- Pulls two coaxial shafts together end to end and so keeps two ball bearings preloaded
- From the seat under its head, mm: clearance hole of 10.2 up to the joint at 41; then an M10 × 1 thread, 14 deep, with a 9 bore beyond
- Head room: 16 across and 9.5 deep, open to the outside for the key; nothing may stand out
- A sensor cable of 5 mm must pass along the axis
- Outside loads along the axis: 59 N of hanging tool, 50 N of hose pull and 57 N of air pressure at the joint
- Undone at each change of seals, from the head end; secured with medium thread locker
- Quantity: 600 a year

No standard screw leaves a way for the cable, so this one is turned from 42CrMo4 with a 6.1 mm bore and blackened. About 31 mm² remains at the thread's root. The outside loads add at most 166 / 31 = 5 MPa there, so tightening governs the strength.

A length of 52 puts 11 mm of thread into the shaft and stops 3 mm short of the tapped depth, so the screw clamps before it bottoms.

The head is 15 across and 5 thick, and sits 4.5 mm below the opening. Its 6 mm hexagon is broached through the full thickness. Since the bore is slightly wider than the flats, the key grips only at the corners, about 0.4 mm deep. That limits the tightening torque, and is the price of the cable's passage.

The model, in CadQuery:

```python
"""Core screw. From the face under its head, shank toward +z."""

import math

import cadquery as cq

M10_FINE = (10, 1, 9)
LEAD_IN = 0.5
CORE_HEAD_D = 15
CORE_HEAD_T = 5
CORE_L = 52
CORE_LEAD = 0.7
CORE_BORE_D, CORE_KEY, CORE_KEY_DEPTH = 6.1, 6, 5


def turned(points):
    """Revolves (r, z) points about z."""
    return cq.Workplane("XZ").polyline(points).close().revolve(360, (0, 0, 0), (0, 1, 0))


head, r = CORE_HEAD_D / 2, M10_FINE[0] / 2
corner = CORE_KEY / 2 / math.cos(math.pi / 6)
hexagon = [(corner * math.cos(i * math.pi / 3), corner * math.sin(i * math.pi / 3)) for i in range(6)]

under = cq.Workplane("XY", origin=(0, 0, -CORE_HEAD_T))
bore = under.circle(CORE_BORE_D / 2).extrude(CORE_HEAD_T + CORE_L)
key = under.polyline(hexagon).close().extrude(CORE_KEY_DEPTH)

screw = (
    turned([(0, -CORE_HEAD_T), (head - LEAD_IN, -CORE_HEAD_T), (head, LEAD_IN - CORE_HEAD_T), (head, 0), (r, 0), (r, CORE_L - CORE_LEAD), (r - CORE_LEAD, CORE_L), (0, CORE_L)])
    .cut(bore)
    .cut(key)
)

result = screw
```
